A seed hopper has two flat side panels, 140 mm apart inside, which will be cut to follow its front and back walls. This is the front wall.

Datum: the axis of a swinging gate that continues the wall downward.
- The gate is 8 mm thick, rounded about its axis, and hangs in the plane x = 0. A 4 mm pin sticks out forward from the axis. It should meet the wall's lower edge when the gate has swung 35 to 40 degrees.
- A 10 mm air hose crosses in front, 26 mm forward of that plane and 132 mm above the axis.
- Above the hose there is room for 60 mm forward and 350 mm up. Use it for seed.
- The operator must see the seed level from outside.
- Seed is dry and round, 1 to 2.5 mm, and its load is slight.
- 10 a year, without moulds.

Seeing the level asks for a clear wall, and ten a year for a bent sheet. I laser-cut 5 mm cast acrylic, 140 mm wide, and bend it hot over a form. The inner radius is 10 mm, twice the thickness.

The lower part stands in the gate's plane, which leaves room for the hose. Above it the wall steps 40 mm forward, then rises to 329 mm over the axis. That widens the hopper where space is free. Both bends are 63 degrees.

The lower edge ends 4.5 mm above the axis: 0.5 mm from the gate's rounded top, less than a seed. With the wall's 5 mm thickness, the pin meets that edge at 38 degrees, so no separate stop is needed.

The step slopes at only 27 degrees. Round seed should roll off it, but some may stay behind and need brushing; that is to be tried. The wall has no holes, as it is cemented between the sides.

The model, in FreeCAD:

```python
"""Hopper front. The gate's axis lies along y at x = -131.5, z = -111; forward is -x, up is +z."""

import math

import FreeCAD as App
import Part
from FreeCAD import Vector

UP = Vector(0, 0, 1)
HOPPER_BRIDGE_Z = 1007
MANIFOLD_AT = Vector(-16, 0, 903)
MANIFOLD_D = 16
ADAPTER_HEX = 3
LUER_L = 9
LUER_GRIP = 7
HUB_L, CANNULA_L = 17, 25
NEEDLE_REACH = MANIFOLD_D / 2 + ADAPTER_HEX + LUER_L - LUER_GRIP + HUB_L + CANNULA_L
HOPPER_W, ACRYLIC, HOPPER_R = 150, 5, 10
NEEDLE_DIP = 2  # how far the seed under the hopper stands above the tips of the needles that pick it up
THROAT_Z = MANIFOLD_AT.z - NEEDLE_REACH + NEEDLE_DIP - HOPPER_BRIDGE_Z
THROAT_FRONT = -131.5
GATE_T = 8
GATE_L = 46
GATE_GAP = 0.5
GATE_AT = Vector(THROAT_FRONT, HOPPER_W / 2 - ACRYLIC, THROAT_Z + GATE_L)
WALL_OVER_GATE = GATE_T / 2 + GATE_GAP
HOPPER_FRONT_PATH = [(-171.5, 218), (-171.5, 58.5), (THROAT_FRONT, 38.5), (THROAT_FRONT, GATE_AT.z + WALL_OVER_GATE)]


def rounded(corners):
    """An outline through (x, y, corner radius)."""
    points = [Vector(x, y, 0) for x, y, radius in corners]
    bends = []
    for i, (x, y, radius) in enumerate(corners):
        point = points[i]
        if not radius:
            bends.append((point, None, point))
            continue
        back = (points[i - 1] - point).normalize()
        ahead = (points[(i + 1) % len(points)] - point).normalize()
        half = back.getAngle(ahead) / 2
        reach = radius / math.tan(half)
        middle = point + (back + ahead).normalize() * (radius / math.sin(half) - radius)
        bends.append((point + back * reach, middle, point + ahead * reach))
    edges = []
    for i, (start, middle, end) in enumerate(bends):
        edges.append(Part.LineSegment(bends[i - 1][2], start).toShape())
        if middle is not None:
            edges.append(Part.Arc(start, middle, end).toShape())
    return Part.Face(Part.Wire(edges))


def folded(path, thickness, radius=None):
    """The section of a sheet bent along this middle line; the inner radius is one thickness unless given."""
    radius = radius or thickness
    points = [Vector(x, y, 0) for x, y in path]
    ways = [(b - a).normalize() for a, b in zip(points, points[1:])]
    faces = {-1: [], 1: []}
    for point, before, after in zip(points, ways[:1] + ways, ways + ways[-1:]):
        mitre = UP.cross(before + after) * (1 / (1 + before.dot(after)))
        turn = before.cross(after).z
        for side, corners in faces.items():
            corner = point + mitre * (side * thickness / 2)
            corners.append((corner.x, corner.y, 0 if abs(turn) < 1e-9 else radius + thickness * (turn * side < 0)))
    return rounded(faces[-1] + faces[1][::-1])


path = HOPPER_FRONT_PATH
half_width = HOPPER_W / 2 - ACRYLIC

section = folded(path, ACRYLIC, HOPPER_R)
section.rotate(Vector(0, 0, 0), Vector(1, 0, 0), 90)
section.translate(Vector(0, -half_width, 0))
wall = section.extrude(Vector(0, 2 * half_width, 0))

result = wall
Part.show(result)
```
